Around the top of a flameproof chamber, this frame is the seat for a removable lid whose rim is 8 mm thick; the flame joint, for gas group IIB, must be at least 25 mm wide, and the lid must hold and stay watertight at a test pressure of 12 bar. Taking the chamber's middle as datum, the walls' outer faces lie at 207 mm to front and rear and 230 mm to the sides, and rollers turn 237 mm out on both sides. Drive units are lowered through the opening and reach 193 mm to each side, 166 mm forward and 168.5 mm back; the yearly need is 60.

The frame has to be wide enough for the joint and still let the drives pass. I keep its outside flush with the walls, 414 × 460 mm, and make it 34 mm wide: 27 mm of joint, a 4 mm seal groove and a 3 mm inner land. The opening is then 346 × 392 mm, which clears the drives by 3 mm at each side.

Inside the seal, 12 bar pushes on 356 × 402 mm with 172 kN. Thirty-eight M8 threads at about 43 mm pitch share it, 4.5 kN each on average. The share is uneven: the lid bows and pries on its outer edge, so that a single screw carries up to 24 kN. That is more than the 21 kN proof load of class 8.8, and the screws are M8 × 20 of class 12.9. Their 12 mm of thread in the frame then bears about 120 MPa in shear, where S355 yields at about 200. The holes are blind: the frame is 22 mm thick and the drill stops about 3 mm short of its underside, so no hole opens into the chamber.

The frame is laser-cut from S355 plate and welded on. Facing, grooving and tapping come after, because the weld pulls it out of flat. A 3 mm cord in the 2.3 mm deep groove is squeezed by 0.7 mm.

CAD program (CadQuery, mm):

```python
"""Rear flange."""

import math
import cadquery as cq

HULL_HALF = 230
BAY_TO = 62
TAIL_X = 476
FLANGE_W, FLANGE_T, FLANGE_R = 34, 22, 10
GROOVE_IN = 29
GROOVE_W = 4
GROOVE_DEPTH = 2.3
LID_EDGE = 12
LID_ACROSS = 11
LID_TAP = 14
LID_DRILL = 17.5
REAR = (BAY_TO, TAIL_X, 10)


def tapped(tap, core, thread, depth):
    """A blind tapped hole with its drill point as a solid, below z = 0."""
    point = depth + core / 2 / math.tan(math.radians(70))
    return (
        cq.Workplane("XZ")
        .polyline([(0, 0), (tap / 2, 0), (tap / 2, -thread), (core / 2, -thread), (core / 2, -depth), (0, -point)])
        .close()
        .revolve(360, (0, 0), (0, 1))
    )


def rounded_block(length, width, radius, depth):
    """Block with rounded upright edges, below z = 0."""
    return cq.Workplane("XY").rect(length, width).extrude(-depth).edges("|Z").fillet(radius)


def lid_screws(chamber):
    """Screw places round a lid, from its middle."""
    start, end, count = chamber
    a, b = (end - start) / 2 - LID_EDGE, HULL_HALF - LID_EDGE
    return [
        (a * (2 * i / (count - 1) - 1), b * (2 * j / (LID_ACROSS - 1) - 1))
        for i in range(count) for j in range(LID_ACROSS) if i in (0, count - 1) or j in (0, LID_ACROSS - 1)
    ]


def seal_line(chamber, offset=0):
    """Length, width and corner radius of a line beside the middle of the seal groove."""
    return chamber[1] - chamber[0] - 2 * (GROOVE_IN - offset), 2 * (HULL_HALF - GROOVE_IN + offset), FLANGE_R + FLANGE_W - GROOVE_IN + offset


chamber = REAR

length = chamber[1] - chamber[0]
opening = rounded_block(length - 2 * FLANGE_W, 2 * (HULL_HALF - FLANGE_W), FLANGE_R, FLANGE_T)

# seal groove
groove = rounded_block(*seal_line(chamber, GROOVE_W / 2), GROOVE_DEPTH).cut(
    rounded_block(*seal_line(chamber, -GROOVE_W / 2), GROOVE_DEPTH)
)

# blind, so that no hole opens into the chamber
hole = tapped(8, 6.8, LID_TAP, LID_DRILL).val()
holes = cq.Workplane("XY").pushPoints(lid_screws(chamber)).eachpoint(lambda loc: hole.moved(loc))

result = (
    cq.Workplane("XY")
    .rect(length, 2 * HULL_HALF)
    .extrude(-FLANGE_T)
    .cut(opening)
    .cut(groove)
    .cut(holes)
)
```
